Pellets are blown into a hopper on a moving robot tool. The lid lets them in and the air out. Heights count from the top edge of the hopper's tube, angles leftward from the tool's forward direction.

- Tube: bore 154, outside 160. Three M5 screws pass through it 11 below its edge, at 30°, 150° and 270°.
- Pellet hose: an elbow with an M30x1.5 thread, 14 long, and a Ø40 nut. It enters from the side at 78°, 42 up.
- Vent filter: M30x1.5 thread, 14 long, body Ø98 on a Ø68 foot 12 high. It stands on top, 25 behind and 16 to the right of the centre.
- The hose tugs at its elbow as the robot moves.
- Height above the tube: 120 at most.
- Annual quantity: 300.

Both fittings screw straight into the lid, so the threads set its walls. The side wall is 12 thick, and 9 behind the elbow's nut, which gives the M30x1.5 elbow six turns against the hose's tugs. The top is 16 thick and takes the filter's whole 14 mm thread.

The lid stands 95 above the tube. The elbow's nut covers 22 to 62 of that and sits wholly on the straight side, below the R16 edge at the top. But that side is round: on the bare cylinder the flat nut would touch only above and below the thread and stand 2.5 off to the left and right, so the hose's tugs could rock it loose. The hole therefore has a spot face, Ø42 and 3 deep, on which the whole nut bears. That leaves the elbow 9 of wall and six turns, still plenty for a hose.

Underneath, a Ø153.5 spigot 22 long drops into the tube with 0.5 of play. Its wall is nearly 9 thick, enough for three tapped M5 holes. The outside is Ø160, flush with the tube. Inside, an R6 corner under the top leaves less of a nook for dust to cling in.

Apart from the holes and the spot face it is all round, so it is turned from 6061, milled and drilled, then painted white.

The model, in OpenSCAD:

```openscad
// Hopper lid. z counts from the shelf under the hopper, and the top edge of the hopper's tube lies at z = 570; x points forward and y to the left.

$fn = 192;
eps = 0.5;

HOPPER_D = 160;
HOPPER_WALL = 3;
SHELL_TO = 570;
HOPPER_TOP = 665;
HOPPER_LAP = 22;
HOPPER_SPIGOT = HOPPER_D / 2 - HOPPER_WALL - 0.25;
LID_BORE_R = 68;
LID_THICKNESS = 16;
OUTER_R = 16;
INNER_R = 6;
SPIGOT_CHAMFER = 1;

SHELL_SCREW_ANGLES = [30, 150, 270];
SHELL_SCREW_Z = SHELL_TO - HOPPER_LAP / 2;
SHELL_SCREW_D = 5;
SHELL_SCREW_DEPTH = 11;

PELLET_SINK = 3; // depth of the spot face under the elbow's flat nut, which would stand 2.5 off the round side
PELLET_ANGLE = 78;
PELLET_Z = 612;
PELLET_SEAT_D = 42;
PELLET_D = 30;
PELLET_DEPTH = 17;

VENT_AT = [-25, -16, HOPPER_TOP];
VENT_D = 30;
VENT_DEPTH = 19;

function arc(centre, r, from, to, steps = 24) =
    [for (i = [0:steps])
        let (a = from + (to - from) * i / steps)
        centre + r * [cos(a), sin(a)]];

HOPPER_LID_PROFILE = concat(
    [
        [LID_BORE_R, SHELL_TO - HOPPER_LAP],
        [HOPPER_SPIGOT - SPIGOT_CHAMFER, SHELL_TO - HOPPER_LAP],
        [HOPPER_SPIGOT, SHELL_TO - HOPPER_LAP + SPIGOT_CHAMFER],
        [HOPPER_SPIGOT, SHELL_TO],
        [HOPPER_D / 2, SHELL_TO]
    ],
    arc([HOPPER_D / 2 - OUTER_R, HOPPER_TOP - OUTER_R], OUTER_R, 0, 90),
    [[0, HOPPER_TOP], [0, HOPPER_TOP - LID_THICKNESS]],
    arc([LID_BORE_R - INNER_R, HOPPER_TOP - LID_THICKNESS - INNER_R], INNER_R, 90, 0)
);

// Puts its children on a face that looks outward at angle, r from the axis.
module radial(angle, r, z)
    rotate([0, 0, angle])
        translate([r, 0, z])
            rotate([0, 90, 0])
                children();

// A round cutter from just above top down to depth below the face.
module bore(d, depth, top = 0)
    translate([0, 0, -depth])
        cylinder(d = d, h = depth + top + eps);

module hopper_lid()
    difference() {
        rotate_extrude()
            polygon(HOPPER_LID_PROFILE);

        translate(VENT_AT)
            bore(VENT_D, VENT_DEPTH);

        radial(PELLET_ANGLE, HOPPER_D / 2 - PELLET_SINK, PELLET_Z) {
            bore(PELLET_SEAT_D, 0, PELLET_SINK);
            bore(PELLET_D, PELLET_DEPTH);
        }

        for (angle = SHELL_SCREW_ANGLES)
            radial(angle, HOPPER_SPIGOT, SHELL_SCREW_Z)
                bore(SHELL_SCREW_D, SHELL_SCREW_DEPTH);
    }

hopper_lid();
```
